Lower half of a model submarine's flooded stern; the upper half meets it at z = 0, the shaft line. x runs forward from the stern, y to port; mm.

- Skin radius: 9.2 at x 34, parabolic to 53 at x 320, straight to 354.
- Hull spigot, radius 50.45, enters 17; a notch in its keel, 8.6 wide, open aft and ending at x 346.3, leaves room for a boss at x 342; M3 screws at x 342, 45° either side of the keel.
- Bulkhead rim, radius 48, stops at x 333; M3 screw in the keel, x 342.
- Shroud spigot: radius 6.65, x 34 to 41.
- Bushes 5 × 4, flange 7: below at x 106, seat 27.5 from the shaft; both sides at x 95, seat 24.9.
- 2 mm rods at (y 11, z 13) and (-13, 11): support at x 124 and 113.
- Key access: x 95, y ±14 from below; x 106, z -14 from starboard.
- Twelve 30 × 1.25 washers on an M4 screw, x 230, changed from outside.
- 2,000 a year.

So many seats on one curved skin call for a moulding, and 2,000 a year carries the tool. ABS takes solvent cement and paint.

- Parted at the shaft line, the 2.2 mm shell draws straight. The side bushes lie on that line, so each half holds half a seat. The slanting screw holes and the starboard key hole lie across the pull, and are drilled in a jig.
- A lip 2 high and about 1 thick locates the upper half for cement.
- Two rests stand up past the seam, 0.15 under the rods.
- Four stepped ribs centre the bulkhead's rim and stop it at x 333.
- The washers get a well 34 wide with its roof at z -31. Twelve washers and the screw's head need 17.2, and the keel lies 17.7 below the roof. A boss takes an M4 insert, and two 3 mm holes let trapped air out.
- Two 24 × 5 slots in the keel flood and drain the tail.

CAD program (CadQuery, mm):

```python
"""Lower tail."""

import math
import cadquery as cq

HULL_R = 53
TAIL_TIP, TIP_R = 34, 9.2
TAIL_FULL = 320
AFT_SEAM = 354
WALL = 2.2
DRAFT = 1
LIP_H, LIP_INSET = 2, 1.15  # stepped seam between upper and lower halves
FIT_PLAY = 0.35  # a side, where mouldings slide in cemented half shells
SPIGOT_L = 17
SPIGOT_BORE_R = 48.5
SCREW_FROM_SEAM = 12
SCREW_ANGLES = (225, 315)
AFT_SCREWS = AFT_SEAM - SCREW_FROM_SEAM
BULKHEAD_BOSS_D = 8
SEAT_RIBS, SEAT_RIB_T, SEAT_RIB_AFT, SEAT_L, SEAT_SHOULDER_R = (20, 38), 1.4, 329, 3.5, 45.5  # they seat the rear bulkhead in the tail
TAIL_COLLAR_R, TAIL_COLLAR_L = 6.7, 7  # seat of the shroud's hub
FLOOD_L, FLOOD_W = 24, 5  # flood slots along the keel
TAIL_FLOODS = (170, 290)
VENT_D = 3
M3_CLEAR = 3.4
M4_INSERT_D, M4_INSERT_L = 5, 6
TRIM_WELL_X, TRIM_WELL_FLOOR = 230, -31
TRIM_WELL_D, TRIM_WELL_DRAFT, TRIM_BOSS_D, TRIM_VENT_PITCH = 34, 1.5, 10, 30
RUDDER_X, PLANE_X = 106, 95  # both stocks lie ahead of the centre of pressure, so the blades trail
BUSH_D, BUSH_L, BUSH_FLANGE_D, BUSH_FLANGE_T = 5, 4, 7, 1
LEVER = 11  # of tillers and horns alike
YOKE_SCREW_Z = 14
TILLER_Z = 9
TILLER_T = 2
ROD_D = 2
ROD_BEND_R = 2
ROD_RISE = TILLER_Z + TILLER_T + ROD_BEND_R  # the rod's aft run along the stock, from the shaft line
GUIDE_AHEAD, GUIDE_STAGGER, GUIDE_T, GUIDE_W, GUIDE_PLAY = 14, 4, 1.8, 7, 0.15  # they take the side thrust of the tillers' slots
TUBE_AFT = AFT_SCREWS + 6
CAP_R = SPIGOT_BORE_R - FIT_PLAY
BULKHEAD_RIM_L = 15


def disc(place, diameter, height, draft):
    """A round boss that widens downward from its place."""
    spread = 2 * height * math.tan(math.radians(draft))
    return (
        cq.Workplane("XY", origin=place)
        .circle(diameter / 2)
        .workplane(offset=-height)
        .circle((diameter + spread) / 2)
        .loft()
    )


def pad(place, length, width, height, draft):
    """A block that widens downward from its place."""
    spread = 2 * height * math.tan(math.radians(draft))
    return (
        cq.Workplane("XY", origin=place)
        .rect(length, width)
        .workplane(offset=-height)
        .rect(length + spread, width + spread)
        .loft()
    )


def radial(x, angle, radius):
    """A place on the hull's girth whose z points outward; the angle is from port over the top."""
    y, z = math.cos(math.radians(angle)), math.sin(math.radians(angle))
    return cq.Workplane(cq.Plane(origin=(x, radius * y, radius * z), xDir=(1, 0, 0), normal=(0, y, z)))


def tail_radius(x):
    return HULL_R - (HULL_R - TIP_R) * ((TAIL_FULL - x) / (TAIL_FULL - TAIL_TIP)) ** 2


def hull_lines(inset):
    """The port half of the tail's plan, so far inside the skin."""
    r = HULL_R - inset
    return (
        cq.Workplane("XY")
        .moveTo(TAIL_TIP, 0)
        .lineTo(TAIL_TIP, TIP_R - inset)
        .bezier([((TAIL_TIP + TAIL_FULL) / 2, r), (TAIL_FULL, r)], includeCurrent=True)
        .lineTo(AFT_SEAM, r)
        .lineTo(AFT_SEAM, 0)
        .close()
    )


def wall_lines(outset, inset):
    """The port wall in plan, between two depths inside the skin."""
    middle = (TAIL_TIP + TAIL_FULL) / 2
    outer, inner = HULL_R - outset, HULL_R - inset
    return (
        cq.Workplane("XY")
        .moveTo(TAIL_TIP, TIP_R - outset)
        .bezier([(middle, outer), (TAIL_FULL, outer)], includeCurrent=True)
        .lineTo(AFT_SEAM, outer)
        .lineTo(AFT_SEAM, inner)
        .lineTo(TAIL_FULL, inner)
        .bezier([(middle, inner), (TAIL_TIP, TIP_R - inset)], includeCurrent=True)
        .close()
    )


def bush_seat(x):
    """Where a stock bush's flange lies, from the shaft line."""
    return round(tail_radius(x) - BUSH_FLANGE_T, 1)


def rod_guides():
    """Each rod lies on a rest that stands in the lower half."""
    half, lean, web = ROD_D / 2 + GUIDE_PLAY, DRAFT / 2, HULL_R / 2
    guides = cq.Workplane("XY")
    for x, y, z in ((RUDDER_X + GUIDE_AHEAD, LEVER, ROD_RISE), (PLANE_X + GUIDE_AHEAD, -ROD_RISE, LEVER)):
        rest = x + GUIDE_STAGGER
        web_y = y + math.copysign(web - GUIDE_W - 1, y) / 2
        guides = guides.add(
            pad((rest, y, z - half), GUIDE_T, GUIDE_W, z + 1, lean)
            .union(pad((rest, web_y, -1), GUIDE_T + 0.3, web, HULL_R, lean))
            .intersect(core)
        )
    return guides.combine()


def bulkhead_seat():
    """Four stepped ribs that centre and stop the rear bulkhead's rim, and the boss for its screw."""
    shoulder, bore = TUBE_AFT - BULKHEAD_RIM_L, CAP_R - 0.05
    end = shoulder + SEAT_L
    room = (
        cq.Workplane("XY")
        .polyline([
            (TAIL_FULL, 0),
            (TAIL_FULL, SEAT_SHOULDER_R),
            (shoulder - 0.08, SEAT_SHOULDER_R),
            (shoulder, bore),
            (end - 1, bore),
            (end + 1, bore + 1.5),
            (end + 1, 0),
        ])
        .close()
        .revolve(360, (0, 0, 0), (1, 0, 0))
    )
    seat = disc((AFT_SCREWS, 0, -CAP_R), BULKHEAD_BOSS_D, HULL_R - WALL / 2 - CAP_R, DRAFT)
    for y in SEAT_RIBS:
        for a in (1, -1):
            rib = pad(
                ((SEAT_RIB_AFT + end) / 2, a * y, -HULL_R / 3),
                end - SEAT_RIB_AFT - 1, SEAT_RIB_T - 0.4, HULL_R, DRAFT * 0.75,
            )
            seat = seat.union(rib.intersect(core).cut(room))
    return seat


def trim_well(x, floor, wall=0.0):
    """The room for a stack of trim washers, or that room with a wall round it."""
    return disc((x, 0, floor + wall), TRIM_WELL_D + 2 * wall, HULL_R + floor + wall, TRIM_WELL_DRAFT)


def with_trim_well(shell, x, floor):
    """A lower half with its well: a boss takes the screw's insert, and two holes let the air out."""
    roof = (x, 0, floor)
    boss = cq.Workplane("XY", origin=roof).circle(TRIM_BOSS_D / 2).extrude(M4_INSERT_L, taper=DRAFT)
    bore = cq.Workplane("XY", origin=roof).circle(M4_INSERT_D / 2).extrude(M4_INSERT_L)
    vents = cq.Workplane("XY", origin=roof).rarray(TRIM_VENT_PITCH, 1, 2, 1).circle(VENT_D / 2).extrude(WALL)
    return (
        shell.union(trim_well(x, floor, WALL).intersect(core))
        .cut(trim_well(x, floor))
        .union(boss)
        .cut(bore)
        .cut(vents)
    )


core = hull_lines(WALL / 2).revolve(360, (0, 0, 0), (1, 0, 0))  # inner features end within the skin

# the lower half of the skin, with the shroud's seat
collar = (
    cq.Workplane("XY")
    .polyline([
        (TAIL_TIP, TAIL_COLLAR_R),
        (TAIL_TIP + TAIL_COLLAR_L, TAIL_COLLAR_R),
        (TAIL_TIP + TAIL_COLLAR_L + 1, TIP_R + 1.2),
        (TAIL_TIP, TIP_R - 1),
    ])
    .close()
    .revolve(180, (0, 0, 0), (-1, 0, 0))
)
tail = wall_lines(0, WALL).revolve(180, (0, 0, 0), (-1, 0, 0)).union(collar)

# the seam's lip
lip_aft, lip_fore = RUDDER_X + 3, AFT_SEAM - SPIGOT_L - 2
lip_span = cq.Workplane("XY", origin=((lip_aft + lip_fore) / 2, 0, 0)).box(lip_fore - lip_aft, 4 * HULL_R, 4 * LIP_H)
lip = wall_lines(LIP_INSET, WALL).extrude(LIP_H).intersect(lip_span)
tail = tail.union(lip).union(lip.mirror("XZ"))

# for the stock bushes
rudder_seat, plane_seat = bush_seat(RUDDER_X), bush_seat(PLANE_X)
tail = tail.union(disc((RUDDER_X, 0, BUSH_L - rudder_seat), BUSH_D + 3.6, 7, DRAFT).intersect(core))
for y in (-1, 1):
    boss = pad((PLANE_X, y * (plane_seat - BUSH_L + 4), 0), BUSH_D + 3.6, 8, 16, DRAFT)
    tail = tail.union(boss.intersect(core))

tail = tail.union(rod_guides()).union(bulkhead_seat())
tail = tail.cut(cq.Workplane("XY", origin=(AFT_SCREWS, 0, 0)).circle(M3_CLEAR / 2).extrude(-HULL_R - 1))

for x, angle, seat in ((RUDDER_X, 270, rudder_seat), (PLANE_X, 0, plane_seat), (PLANE_X, 180, plane_seat)):
    tail = tail.cut(radial(x, angle, seat).circle(BUSH_D / 2).extrude(BUSH_L + 0.5, both=True))
    tail = tail.cut(radial(x, angle, seat).circle(BUSH_FLANGE_D / 2 + 0.2).extrude(4))

floods = cq.Workplane("XY").pushPoints([(x, 0) for x in TAIL_FLOODS]).slot2D(FLOOD_L, FLOOD_W).extrude(-HULL_R - 1)
tail = tail.cut(floods)

# key holes for the plane yoke's set screws
yoke_keys = (
    cq.Workplane("XY")
    .pushPoints([(PLANE_X, YOKE_SCREW_Z), (PLANE_X, -YOKE_SCREW_Z)])
    .circle(M3_CLEAR / 2)
    .extrude(-HULL_R)
)
tail = tail.cut(yoke_keys)

tail = with_trim_well(tail, TRIM_WELL_X, TRIM_WELL_FLOOR)

for angle in SCREW_ANGLES:
    tail = tail.cut(radial(AFT_SCREWS, angle, HULL_R).circle(M3_CLEAR / 2).extrude(6, both=True))

# key hole for the rudder's set screw
tail = tail.cut(cq.Workplane("XZ", origin=(RUDDER_X, 0, -YOKE_SCREW_Z)).circle(VENT_D / 2).extrude(HULL_R))

result = tail
```
